Track tension on our cleaning robot is set by an M8 hexagon screw that pushes the idler's axle outward. Design the block that holds this screw; we need 800 a year.

Take the axle's normal centre on the face of the supporting plate as datum. The axle ends in a collar 26 mm across and 20 long, standing on that face. It slides 22 mm toward the block when the belt is changed, and 5 away. The screw must meet the collar at half its length, 10 mm above the face, on the axle's centreline. The plate, 6 mm thick, has two M5 threads 43 mm from the datum, 11 to each side of the centreline.

The screw pushes with up to 600 N. Grit and water reach everything here.

The slack position settles the width. With the axle 22 mm in, the collar's edge stands 43 − 22 − 13 = 8 mm from the screws' line. A block 15 mm wide reaches 7.5 and just clears it.

I make it 35 mm long, to take both M5 screws with metal beyond their heads, and 20 high, so that an M8 thread through the middle lies 10 mm above the plate. The thread is 15 mm long, nearly two diameters, which suits aluminium.

The 600 N push acts 10 mm up and tries to tip the block over its edge: 600 × 10 / 7.5 = 800 N, or 400 on each M5. That is little for them.

A plain rectangle lets me saw it from 6061 flat bar and drill it in a jig, with nothing to mill. It is tumbled and anodised.

The model, in CadQuery:

```python
"""Jack block. The origin is the middle of its foot, on the plate's face: the axle's normal centre lies at x = -43, y = 0, and z rises from the plate."""

import cadquery as cq

CLEAR = {3: 3.4, 4: 4.5, 5: 5.5, 6: 6.6, 8: 8.5, 10: 10.5}  # clearance holes
JACK_BLOCK = (15, 35, 20)
JACK_SCREWS = 11
BOTH = (-1, 1)

block = (
    cq.Workplane("XY")
    .box(*JACK_BLOCK, centered=(True, True, False))
    .faces(">Z")
    .workplane(origin=(0, 0, 0))
    .pushPoints([(0, s * JACK_SCREWS) for s in BOTH])
    .hole(CLEAR[5])
    .faces(">X")
    .workplane(origin=(0, 0, JACK_BLOCK[2] / 2))
    .hole(8)
)

result = block
```
